This part closes the rear of a robot's telescopic boom. It takes the lead screw's thrust, carries the motor beside it and joins two covers, each sealed to it by an O-ring. 40 a year, used in rain.

From the lead screw's axis:
- Boom flange in front: four M5 threads on a 58 mm square. The screws come from the rear.
- Two bearings 12 × 32 × 10 mm, put in from the rear; thrust 2,600 N at peak. A plate 3 mm thick and 74 mm square, under the heads of the flange's screws, holds them in.
- Motor 100.7 mm to the right, facing rearward, and movable 1.5 mm either way to tension a belt behind. Body 80 mm across, pilot 25 mm, four M5 on a 50 mm circle.
- Rear cover: 57 mm outer radius about both axes, sealing wall 4 mm, with an open 3 mm drain in its underside.
- Front motor can: 110 mm outside, 103 mm sealing bore.
- Both covers' mouths are 1 mm wider a side for 9 mm, then narrow at 30°. M4 screws sit 4.5 mm from the rim: in the rear cover two above and two below, 8 and 60.7 mm to the right; in the can one above, one below and one 30° above its right side; O-rings are 2 mm thick.

Screw, motor and both seals share one piece, because their positions depend on each other. It is milled from a 6061-T6 block from both sides.

A 25 mm band with the rear cover's outline separates the two covers. A 17 mm spigot enters each cover. Its first 8.5 mm fill the wide mouth and hold the screw threads; the groove begins at 12 mm, past the ramp, so the O-ring passes the screw holes without touching them. Grooves 1.5 mm deep from the sealing wall squeeze the ring by a quarter. All the M4 threads are blind, so they do not leak.

The bearings share a 20 mm deep seat. Its shoulder, from 32 to 26 mm, takes 2,600 N at 9.5 MPa when the screw pulls forward. When the boom extends, the screw pushes rearward, and the plate behind the bearings passes that thrust to the four M5 screws, 650 N each.

The motor stands in an 84 mm pocket on an 8 mm floor. Slots allow the 1.5 mm either way, and the body still clears the pocket by 0.5 mm.

The part in FreeCAD (millimetres):

```python
"""Bulkhead. The origin is on the lead screw's axis, at the rear face; x points right, y down and z forward."""

import FreeCAD as App
import Part
from FreeCAD import Vector
from math import cos, radians, sin


def polar(length, angle, start=(0, 0)):
    return (start[0] + length * cos(radians(angle)), start[1] + length * sin(radians(angle)))


def circle_of(diameter, count, first=0):
    return [polar(diameter / 2, first + 360 * k / count) for k in range(count)]


def corners(width, height, centre=(0, 0)):
    return [(centre[0] + i * width / 2, centre[1] + j * height / 2) for i in (-1, 1) for j in (-1, 1)]


SIDES = {1: "right", -1: "left"}
PITCH = {3: 0.5, 4: 0.7, 5: 0.8, 6: 1, 8: 1.25, 10: 1.5, 12: 1.75, 14: 1, 16: 1.5, 20: 1.5, 22: 1.5, 24: 1.5, 32: 1.5}
CLEAR = {3: 3.4, 4: 4.5, 5: 5.5, 6: 6.6, 8: 9, 10: 11}
BEARINGS = {"6002": (15, 32, 9), "6004": (20, 42, 12), "6202": (15, 35, 11), "6206": (30, 62, 16), "7201": (12, 32, 10)}
CAN_X = 100.7
CAN_D = 110
CAN_WALL = 4
CAN_SCREWS = (-90, -30, 90)
HOUSING_D = 114
COVER_WALL = 4
BAND_L = 25
REAR_SPIGOT, FRONT_SPIGOT, SPIGOT_SCREW, SPIGOT_PLAY = 17, 17, 4.5, 0.2
GROOVE_FROM, GROOVE_W, GROOVE_DEPTH = 12, 2.7, 1.5  # squeezes a 2 mm O-ring by a quarter
RELIEF = 1
PILOT_L = 8.5
CAN_THREAD, CAN_RUN_OUT = 6.5, 3  # depth, and pitches drilled past it: the holes in the spigots stay blind
FLANGE_HOLES, BOOM_MOTOR_HOLES, MOTOR_SLIDE = corners(58, 58), circle_of(50, 4), 1.5  # the motor slides either way to tension its belt


def slot(x1, x2, y, r, z, height):
    """An upright prism with round ends of radius r about (x1, y) and (x2, y)."""
    a, b = Vector(x1, y - r, z), Vector(x2, y - r, z)
    c, d = Vector(x2, y + r, z), Vector(x1, y + r, z)
    wire = Part.Wire([
        Part.LineSegment(a, b).toShape(),
        Part.Arc(b, Vector(x2 + r, y, z), c).toShape(),
        Part.LineSegment(c, d).toShape(),
        Part.Arc(d, Vector(x1 - r, y, z), a).toShape(),
    ])
    return Part.Face(wire).extrude(Vector(0, 0, height))


def housing(inset, z, height):
    return slot(0, CAN_X, 0, HOUSING_D / 2 - inset, z, height)


def cylinder(d, z, height, x=0, y=0):
    return Part.makeCylinder(d / 2, height, Vector(x, y, z))


def tapped(origin, normal, size, depth, run_out=4):
    """Blind threads; the tap drill goes run_out pitches further and ends in its point."""
    core, drilled = round(size - PITCH[size], 1), depth + run_out * PITCH[size]
    inward = normal * -1
    thread = Part.makeCylinder(size / 2, depth, origin, inward)
    drill = Part.makeCylinder(core / 2, drilled, origin, inward)
    point = Part.makeCone(core / 2, 0, 0.3 * core, origin + inward * drilled, inward)
    return thread.multiFuse([drill, point]).removeSplitter()


CAN_BORE = CAN_D - 2 * CAN_WALL
CAN_SEAL = CAN_BORE + 1  # bored
CAN_MOUTH = CAN_SEAL + 2 * RELIEF
CAN_PILOT, CAN_NOSE, CAN_ROOT = CAN_MOUTH - SPIGOT_PLAY, CAN_SEAL - SPIGOT_PLAY, CAN_SEAL - 2 * GROOVE_DEPTH
MOTOR_SLOTS = [(CAN_X, 0, 25.1), *((CAN_X + x, y, CLEAR[5]) for x, y in BOOM_MOTOR_HOLES)]

front, nose = REAR_SPIGOT + BAND_L, COVER_WALL + SPIGOT_PLAY / 2
_, seat, width = BEARINGS["7201"]

bulkhead = housing(nose, 0, REAR_SPIGOT).multiFuse([
    housing(nose - RELIEF, REAR_SPIGOT - PILOT_L, PILOT_L),
    housing(0, REAR_SPIGOT, BAND_L),
    cylinder(CAN_PILOT, front, PILOT_L, CAN_X),
    cylinder(CAN_NOSE, front, FRONT_SPIGOT, CAN_X),
]).removeSplitter()

cuts = [cylinder(84, 8, front + FRONT_SPIGOT - 8, CAN_X)]
for x, y, d in MOTOR_SLOTS:
    cuts.append(slot(x - MOTOR_SLIDE, x + MOTOR_SLIDE, y, d / 2, 0, 8))

groove = REAR_SPIGOT - GROOVE_FROM - GROOVE_W
cuts.append(housing(0, groove, GROOVE_W).cut(housing(COVER_WALL + GROOVE_DEPTH, groove, GROOVE_W)))
groove = front + GROOVE_FROM
cuts.append(cylinder(CAN_D, groove, GROOVE_W, CAN_X).cut(cylinder(CAN_ROOT, groove, GROOVE_W, CAN_X)))

cuts.append(cylinder(26, 0, front))
cuts.append(cylinder(seat, 0, 2 * width))
for x, y in FLANGE_HOLES:
    cuts.append(cylinder(CLEAR[5], 0, front, x, y))

for s in SIDES:
    for x in (8, CAN_X - 40):
        origin = Vector(x, s * (HOUSING_D / 2 - nose + RELIEF), REAR_SPIGOT - SPIGOT_SCREW)
        cuts.append(tapped(origin, Vector(0, s, 0), 4, 8, run_out=CAN_RUN_OUT))
for angle in CAN_SCREWS:
    origin = Vector(*polar(CAN_PILOT / 2, angle, (CAN_X, 0)), front + SPIGOT_SCREW)
    cuts.append(tapped(origin, Vector(*polar(1, angle), 0), 4, CAN_THREAD, run_out=CAN_RUN_OUT))

for tool in cuts:
    bulkhead = bulkhead.cut(tool)

result = bulkhead.removeSplitter()
Part.show(result)
```
